Every cuvette put into our reader must stand against the same wall of its pocket. Design the spring that holds it there with 3 to 5 N; at that force the user can still push it in easily.

Take the pocket's centre at the holder's top face as zero. The cuvette is 12.5 mm square and slides straight down. When seated, its rear face is 6.1 mm behind zero. The measuring beam crosses from side to side, 14 mm below the top. Behind the pocket the holder has a slot 8 mm wide that runs back to 14 mm and down to 19 mm. The top face continues to 24 mm, with an M3 thread at 18.5 mm.

Expect drips of sample and wiping with 70% ethanol. We need 800 a year.

A leaf hung over the slot's edge needs one screw and leaves the cuvette's way in clear. Stainless 301 spring strip resists the drips. It is laser-cut and bent to 2 mm inside radii.

The leaf is 6 mm wide and 0.5 mm thick. Its flat foot lies on the top face, with a 3.2 mm hole for the screw. The leg slopes down and forward, so it guides the cuvette in, and presses about 14 mm down, level with the beam. Below that the tip turns back, so the cuvette does not catch on it when lifted.

Free, the leaf stands 0.53 mm into the cuvette's space. Leg and foot together bend by 1600 mm³/EI per newton, so the force is 0.53 x 193000 x 0.0625 / 1600 = 4 N. The stress is 4 x 14 / 0.25 = 224 MPa, far below this steel's yield.

CAD program (build123d, mm):

```python
"""Cuvette spring."""

from math import radians, tan
from build123d import *

CUT, LOW = Mode.SUBTRACT, (Align.CENTER, Align.CENTER, Align.MIN)
UP = (0, 0, 1)
LEAF_SCREW_Y = 18.5
LEAF_HOLE = 3.2
LEAF, LEAF_T, LEAF_W, LEAF_R = ((23, 0.25), (11.2, 0.25), (5.6, -14), (7.4, -17.5)), 0.5, 6, 2


def facing(direction, points):
    return [Plane(p, z_dir=direction).location for p in points]


def peg(d, length, points=((0, 0, 0),), along=UP, draft=0, mode=Mode.ADD):
    with Locations(*facing(along, points)):
        if draft:
            Cone(d / 2, d / 2 + length * tan(radians(draft)), length, align=LOW, mode=mode)
        else:
            Cylinder(d / 2, length, align=LOW, mode=mode)


def bore(d, depth, points=((0, 0, 0),), along=UP, draft=0):
    peg(d, depth, points, along, draft, CUT)


with BuildPart() as leaf:
    with BuildSketch(Plane.YZ):
        with BuildLine():
            FilletPolyline(*LEAF, radius=LEAF_R + LEAF_T / 2)
        trace(line_width=LEAF_T)
    extrude(amount=LEAF_W / 2, both=True)
    bore(LEAF_HOLE, LEAF_T, [(0, LEAF_SCREW_Y, 0)])

result = leaf.part
```
